Main body of a small electric gripper, 1,000 a year. It encloses the drive, sheds the motor's heat and bolts to the machine. Datum: centre of the front face, z rearward.

- Front section, 38 x 23: M2.5 screws at (±13.4, ±8.6) enter 4.6; 2 mm dowels at (0, ±8.6) enter 3. Its spigot, 1.2 high, is 16.2 round at x = 8, with a 9 wide tongue to x = -15.4.
- Gear motor: 16 diameter at x = 8, to z = 43.2; encoder 15.6 round, with a 7.2 wide tab to x = -2.6, to z = 50.2, its 3 mm screw heads at (2.2, 0) and (13.8, 0) to z = 51.8.
- Controller: board 16.8 wide at x = -7.7 to -8.9, z = 3.2 to 44.2; the parts on it reach x = -11.8, its bracket's foot x = -14.7.
- Cap at z = 57.5: M2.5 at (±6.3, ±9.2) enter 4.5; dowels at (3, ±9.5) enter 3.
- Both broad faces, x = 0: M3 at z = 7.75, 28.75, 49.75, entering 4; 3 mm dowel hole at 39.25, 3 x 4 slot at 18.25.
- Face at -x: 9 mm cable neck at z = 53, gripped over 1.5; light pipe, 2.7 stem and 3.6 lens, at z = 28.

A fingertip 36 ahead may take 45 N sideways.

The hard part is fitting blind mounting holes over a hollow body. I mill it from 6061-T6 bar, hollowed from both ends, and anodise it black. Aluminium carries the motor's heat, and a casting die would not pay at 1,000 a year.

From the front come a 16.3 mm motor bore, a rounded bay for the controller and a 10.2 mm way between them. The bore clears the motor by only 0.15 mm all round, for heat, and also takes the spigot. All three stop at 50.5 mm, which leaves 1 mm under the cap's screw holes.

The M3 holes have 4.5 mm of thread and are drilled 5.25 deep. They lie over the narrow way, so about 0.9 mm of metal stays behind them. I finish these flat with an end mill: a drill's 118° point would run on 0.75 mm here and leave only 0.15 mm. The cap's screw holes can keep the point: their centres lie beside the bore and the bay, so about 0.6 mm stays.

At the rear the room widens to 1.5 mm walls for the leads, and stays narrow between the cap screws. The cable's notch is open to the rear, so the moulded neck drops in and the cap shuts it.

CAD program (CadQuery, mm):

```python
"""Housing."""

import cadquery as cq

WIDTH, THICK = 38, 23
CORNER = 1  # chamfer on the four long edges
SEAM = 0.2  # edge break where two sections meet
LEAD_IN = 0.3
FINGER_L, SLIDER_PROUD = 16, 2
GUIDE_H = 8
FRONT_H = 10
HOUSING_H = 57.5
GUIDE_Z = FINGER_L + SLIDER_PROUD
FRONT_Z = GUIDE_Z + GUIDE_H
HOUSING_Z = FRONT_Z + FRONT_H
CAP_Z = HOUSING_Z + HOUSING_H
PITCH = {1.6: 0.35, 2: 0.4, 2.5: 0.45, 3: 0.5}  # ISO metric coarse
DOWEL_D, DOWEL_SLIP = 2, 2.02  # ISO 8734 m6: snug in 2 H7 in one part, free in the other, shut in between blind holes
DOWEL_HOLE = 4
BODY_SCREW = 2.5
GUIDE_SCREWS = [(sx * 13.4, sy * 8.6) for sx in (-1, 1) for sy in (-1, 1)]
CAP_SCREWS = [(sx * 6.3, sy * 9.2) for sx in (-1, 1) for sy in (-1, 1)]
GUIDE_THREAD, CAP_THREAD = 6, 5.3  # depth of the housing's end threads
FRONT_DOWELS = [(0, 8.6), (0, -8.6)]
CAP_DOWELS = [(3, 9.5), (3, -9.5)]
GEAR_MODULE = 0.4
GEAR_TEETH = 15
WHEEL_TEETH = 25
MOTOR_X = GEAR_MODULE * (GEAR_TEETH + WHEEL_TEETH) / 2
BORE_D = 16.3
BAND_W, BAND_H = 14, 0.25  # shallow band along each broad face
MOUNT_PITCH, MOUNT_THREAD, LOCATOR_D, LOCATOR_L = 10.5, 3, 3, 4  # M3, a 3 H7 dowel hole and its slot
MOUNT_DEPTH, LOCATOR_DEPTH = 4.5, 4  # all blind, from the band's floor, with 0.8 of metal or more behind them
MOUNT_HOLES = [HOUSING_H / 2 + k * MOUNT_PITCH for k in (-2, 0, 2)]
LOCATOR_HOLE, LOCATOR_SLOT = HOUSING_H / 2 + MOUNT_PITCH, HOUSING_H / 2 - MOUNT_PITCH
LAMP_Z, LAMP_D, LAMP_H, LAMP_SEAT = 28, 3.8, 1.6, 2.8
BAY_X, BAY_Y, BAY_NOSE, BAY_R = -8, 3.8, -10.9, 5.1  # the controller's bay: the centres of its three round corners
BAY = [(BAY_X, -BAY_Y), (BAY_X, BAY_Y), (BAY_NOSE, 0)]
WAY_W, BORE_DEPTH = 10.2, 50.5  # the way from bay to motor bore; all three end under the cap's screws
WALL, WAIST_X, ROOM_DEPTH, ROOM_R = 1.5, 8.8, 11, 3.1  # the wider room at the rear
NECK_D = 9
CABLE_Z = CAP_Z - NECK_D / 2


def room():
    """The rear room, waisted between the cap screws and over the mounting holes."""
    x, y = WIDTH / 2 - WALL, THICK / 2 - WALL
    middle = (x + WAIST_X) / 2
    floor = cq.Workplane("XY", origin=(0, 0, HOUSING_H - ROOM_DEPTH))
    waist = floor.box(2 * middle, WAY_W, ROOM_DEPTH, centered=(True, True, False))
    return (
        cq.Workplane("XY", origin=(0, 0, HOUSING_H - ROOM_DEPTH))
        .pushPoints([(-middle, 0), (middle, 0)])
        .rect(x - WAIST_X, 2 * y)
        .extrude(ROOM_DEPTH)
        .edges("|Z")
        .fillet(ROOM_R)
        .union(waist)
    )


def section(height):
    """A length of the body's section, with its end edges broken."""
    return (
        cq.Workplane("XY")
        .box(WIDTH, THICK, height, centered=(True, True, False))
        .edges("|Z")
        .chamfer(CORNER)
        .faces("|Z")
        .edges()
        .chamfer(SEAM)
    )


def drilled_depth(d, depth):
    return depth + 1.5 * PITCH[d]


def tapped(face, points, d, depth):
    """Blind threads, each with the core hole that runs on under it."""
    core = (
        cq.Workplane(face)
        .pushPoints(points)
        .circle((d - PITCH[d]) / 2)
        .extrude(-drilled_depth(d, depth))
    )
    return cq.Workplane(face).pushPoints(points).circle(d / 2).extrude(-depth).union(core)


def under(z=0):
    """A face that looks down, with x as it is seen from above and y reversed."""
    return cq.Plane(origin=(0, 0, z), xDir=(1, 0, 0), normal=(0, 0, -1))


def from_below(points):
    return [(x, -y) for x, y in points]


def open_slot(face, width, length):
    """A round end about the origin, running out along +x."""
    r = width / 2
    return (
        face.moveTo(length, -r)
        .lineTo(0, -r)
        .threePointArc((-r, 0), (0, r))
        .lineTo(length, r)
        .close()
    )


housing = section(HOUSING_H)

# from the front: the motor's bore, the controller's bay and the way between them
bay = cq.Workplane("XY").polyline(BAY).close().offset2D(BAY_R).extrude(BORE_DEPTH)
bore = cq.Workplane("XY").center(MOTOR_X, 0).circle(BORE_D / 2).extrude(BORE_DEPTH)
way = (
    cq.Workplane("XY")
    .center((MOTOR_X + BAY_X) / 2, 0)
    .rect(MOTOR_X - BAY_X, WAY_W)
    .extrude(BORE_DEPTH)
)
inner_x, inner_y = WIDTH / 2 - 2 * CORNER, THICK / 2 - 2 * CORNER
housing = (
    housing.cut(bay.union(way).union(bore))
    .faces("<Z")
    .edges(cq.selectors.BoxSelector((-inner_x, -inner_y, -1), (inner_x, inner_y, 1)))
    .chamfer(LEAD_IN)
)
housing = housing.cut(room())

# broad faces: the band and the mounting row
for side in (-1, 1):
    y = side * THICK / 2
    band_y = side * (THICK / 2 - BAND_H)
    groove = (
        cq.Workplane("XY")
        .polyline([
            (-BAND_W / 2, y),
            (BAND_W / 2, y),
            (BAND_W / 2 - BAND_H, band_y),
            (BAND_W / 2 * -1 + BAND_H, band_y),
        ])
        .close()
        .extrude(HOUSING_H)
    )
    band = cq.Plane(origin=(0, band_y, 0), xDir=(0, 0, 1), normal=(0, side, 0))
    locators = (
        cq.Workplane(band)
        .pushPoints([(LOCATOR_HOLE, 0)])
        .circle(LOCATOR_D / 2)
        .pushPoints([(LOCATOR_SLOT, 0)])
        .slot2D(LOCATOR_L, LOCATOR_D)
        .extrude(-LOCATOR_DEPTH)
    )
    housing = (
        housing.cut(groove)
        .cut(tapped(band, [(z, 0) for z in MOUNT_HOLES], MOUNT_THREAD, MOUNT_DEPTH))
        .cut(locators)
    )

# narrow face: the status light, and the cable's notch
housing = housing.copyWorkplane(
    cq.Workplane("ZY", origin=(-WIDTH / 2, 0, LAMP_Z))
).cboreHole(LAMP_SEAT, LAMP_D, LAMP_H, depth=WIDTH / 4)
notch = cq.Workplane("ZY", origin=(-WIDTH / 2, 0, CABLE_Z - HOUSING_Z))
housing = housing.cut(open_slot(notch, NECK_D, NECK_D).extrude(-2 * WALL))

# end faces
top = cq.Plane(origin=(0, 0, HOUSING_H), xDir=(1, 0, 0), normal=(0, 0, 1))
for face, screws, depth, dowels, dowel_d in (
    (under(), from_below(GUIDE_SCREWS), GUIDE_THREAD, from_below(FRONT_DOWELS), DOWEL_SLIP),
    (top, CAP_SCREWS, CAP_THREAD, CAP_DOWELS, DOWEL_D),
):
    housing = (
        housing.cut(tapped(face, screws, BODY_SCREW, depth))
        .copyWorkplane(cq.Workplane(face))
        .pushPoints(dowels)
        .hole(dowel_d, DOWEL_HOLE)
    )

result = housing
```
